A robotic mower charges through two bent metal rods on its nose. Each rod needs a bed that cushions it and keeps rain from following its upper leg into the sealed electronics space.

Datum: the point where the upper leg's axis meets the cover's rail; x runs toward the lower leg, z up.

- Rod: 6 mm; vertical legs at x = 0 and 52.6. Between them its axis follows a 115 mm radius about (−37.3, −103.5), with 6 mm bends at the ends.
- Cover: a round-ended groove, 12 to 12.8 mm wide, its floor at 109.3 mm radius about the same centre. Where the cover falls away, this floor is the top of a plinth and has no sides.
- Socket round the upper leg: 9 mm across at its floor, z = −10.5, widening upward by 1° a side.
- Nuts inside the cover pull the rod down onto its bed.
- Outdoors, sun and rain; 8,000 a year.

The seal has to work on the straight upper leg, because a bent rod cannot be relied on to seal along its curve. EPDM stands sun and rain, and pressing it in a shut mould gives strip and sleeve in one piece.

- The strip is 3 mm thick. Floor and rod leave 112 − 109.3 = 2.7 mm, so the rod beds in by 0.3 mm.
- A sleeve reaches down to z = −8, which leaves 2.5 mm free above the socket's floor.
- The sleeve is 9.3 mm across at its end and tapers like the socket. Its hole is 5.4 mm. Its free wall of 1.95 mm is squeezed into about 1.54 mm between rod and socket, roughly a fifth.
- The lower leg passes a 5.4 mm hole too, so the rubber grips both.
- The strip's sides follow the groove with about 0.2 mm of play.

CAD program (build123d, mm):

```python
"""Rod base. The black rubber strip that beds a rod and grips its legs to seal them.
Heights count from the ground under the mower, so the datum lies at (0, 0, 273)."""

import math
from build123d import *

DRAFT, POST_DRAFT = 0.6, 1.0  # degrees, on the strip's sides, and on the sleeve
SLOPE, POST_SLOPE = math.tan(math.radians(DRAFT)), math.tan(math.radians(POST_DRAFT))
ROD_LEGS = [(109, -476, 273, 250), (90, -525, 233, 208)]
ROD_D, ROD_BEND, ROD_ARC, ROD_PROUD = 6, 6, 110, 5
ROD_TAILS = (16.5, 10.5)
ROD_BASE_W, ROD_BASE_T, ROD_BED = 11, 3, -0.7  # the base, and how far over the rail its bed lies
ROD_SOCKET_D = 9
ROD_SLEEVE_Z = 265
ROD_SLEEVE_TIGHT = 0.3


def inset(outline, by):
    """The corners of an anticlockwise outline, moved inward."""
    points, out = [Vector(p) for p in outline], []
    for k, p in enumerate(points):
        n1, n2 = (Vector(0, 0, 1).cross(e).normalized() for e in (p - points[k - 1], points[(k + 1) % len(points)] - p))
        out.append(p + (n1 + n2) * (by / (1 + n1.dot(n2))))
    return out


def drafted(outline, radius, tip, root, by=0.0, slope=SLOPE):
    """A prism with round corners that has the outline, moved inward by `by`, at the height `tip`, and widens toward `root`."""
    rims, faces, count = [], [], len(outline)
    for z, d in ((tip, by), (root, by - slope * abs(root - tip))):
        points, corners = [p + Vector(0, 0, z) for p in inset(outline, d)], []
        for k, p in enumerate(points):
            u, v = (p - points[k - 1]).normalized(), (points[(k + 1) % count] - p).normalized()
            turn = math.atan2(u.cross(v).Z, u.dot(v))
            r = math.copysign(radius, turn) - d if radius > abs(by) + 0.2 else 0
            corners.append((p - u * r * math.tan(turn / 2), p + v * r * math.tan(turn / 2), Vector(-u.Y, u.X, 0) * r, turn))
        rims.append(corners)
    edges = [[], []]
    for k in range(count):
        (a0, b0, to_centre, turn), (a1, b1, _, _) = rims[0][k], rims[1][k]
        c0, c1 = rims[0][(k + 1) % count][0], rims[1][(k + 1) % count][0]
        if to_centre.length:
            axis = Axis(a0 + to_centre, (0, 0, turn))
            faces.append(Face.revolve(Edge.make_line(a0, a1), abs(math.degrees(turn)), axis))
        faces.append(Face(Wire.make_polygon([b0, c0, c1, b1])))
        for rim, a, b, c in zip(edges, (a0, a1), (b0, b1), (c0, c1)):
            rim += [Edge.make_tangent_arc(a, Vector(to_centre.Y, -to_centre.X, 0) * turn, b)] if to_centre.length else []
            rim.append(Edge.make_line(b, c))
    return Solid(Shell(faces + [Face(Wire(rim)) for rim in edges]))


def rect(w, l, x=0.0, y=0.0):
    return [(x + w / 2, y - l / 2), (x + w / 2, y + l / 2), (x - w / 2, y + l / 2), (x - w / 2, y - l / 2)]


def post(x, y, d, tip, root, slope=POST_SLOPE):
    """A round post, d across at the height `tip`, that widens toward `root`."""
    plane, length = Plane((x, y, tip), x_dir=(1, 0, 0), z_dir=(0, 0, root - tip)), abs(root - tip)
    return Solid.make_cone(d / 2, d / 2 + slope * length, length, plane) if slope else Solid.make_cylinder(d / 2, length, plane)


def pin(x, y, d, z0, z1):
    return post(x, y, d, z0, z1, 0)


def rod_frame():
    """The upright plane of a charging rod, the span between its legs and the middle (u, z) of the rail's curve in it."""
    (x0, y0, z0, _), (x1, y1, z1, _) = ROD_LEGS
    way = Vector(x1 - x0, y1 - y0)
    a, b = Vector(0, z0), Vector(way.length, z1)
    centre = (a + b) / 2 + (b - a).normalized().cross(Vector(0, 0, 1)) * math.sqrt(ROD_ARC**2 - (b - a).length ** 2 / 4)
    return Location((x0, y0, 0), (0, 0, math.degrees(math.atan2(way.Y, way.X)))), way.length, centre


def rod_bed(inner, outer, play=0.0, tip=205, root=300):
    """The strip under a rod, between two distances from the rail; it widens from the height `tip` toward `root`."""
    _, span, centre = rod_frame()
    with BuildPart() as bed:
        with BuildSketch(Plane.XZ):
            with Locations(centre):
                Circle(ROD_ARC + outer)
                Circle(ROD_ARC + inner, mode=Mode.SUBTRACT)
        extrude(amount=ROD_BASE_W, both=True)
        add(drafted(rect(span + ROD_BASE_W, ROD_BASE_W, span / 2), ROD_BASE_W / 2 - 0.3, tip, root, -play), mode=Mode.INTERSECT)
    return bed.part


ROD_FEET = [seat - tail for (*_, seat), tail in zip(ROD_LEGS, ROD_TAILS)]


def rod_path():
    """A rod's centre line in its plane: the middles of its two end bends and the angles at which the long arc begins and ends."""
    _, span, centre = rod_frame()
    reach = ROD_ARC + ROD_PROUD - ROD_BEND
    angles = [math.acos((u - centre.X) / reach) for u in (ROD_BEND, span - ROD_BEND)]
    return [(centre.X + reach * math.cos(a), centre.Y + reach * math.sin(a)) for a in angles], [math.degrees(a) for a in angles]


def make_charging_rod(d=ROD_D):
    _, span, centre = rod_frame()
    (upper, lower), (start, end) = rod_path()
    with BuildPart() as rod:
        with BuildLine(Plane.XZ) as path:
            Line((0, ROD_FEET[0]), (0, upper[1]))
            CenterArc(upper, ROD_BEND, 180, start - 180)
            CenterArc((centre.X, centre.Y), ROD_ARC + ROD_PROUD, start, end - start)
            CenterArc(lower, ROD_BEND, end, -end)
            Line((span, lower[1]), (span, ROD_FEET[1]))
        with BuildSketch(Plane.XY.offset(ROD_FEET[0])):
            Circle(d / 2)
        sweep(path=path.wire())
    return rod.part


with BuildPart() as base:
    add(rod_bed(ROD_BED, ROD_BED + ROD_BASE_T))
    add(post(0, 0, ROD_SOCKET_D + ROD_SLEEVE_TIGHT, ROD_SLEEVE_Z, ROD_LEGS[0][2] + ROD_PROUD).cut(rod_bed(ROD_BED + 1, 12)))  # the sleeve
    add([pin(u, 0, ROD_D - 0.6, 200, 300) for u in (0, rod_frame()[1])], mode=Mode.SUBTRACT)
    add(make_charging_rod(ROD_D - 0.7), mode=Mode.SUBTRACT)

result = base.part
```
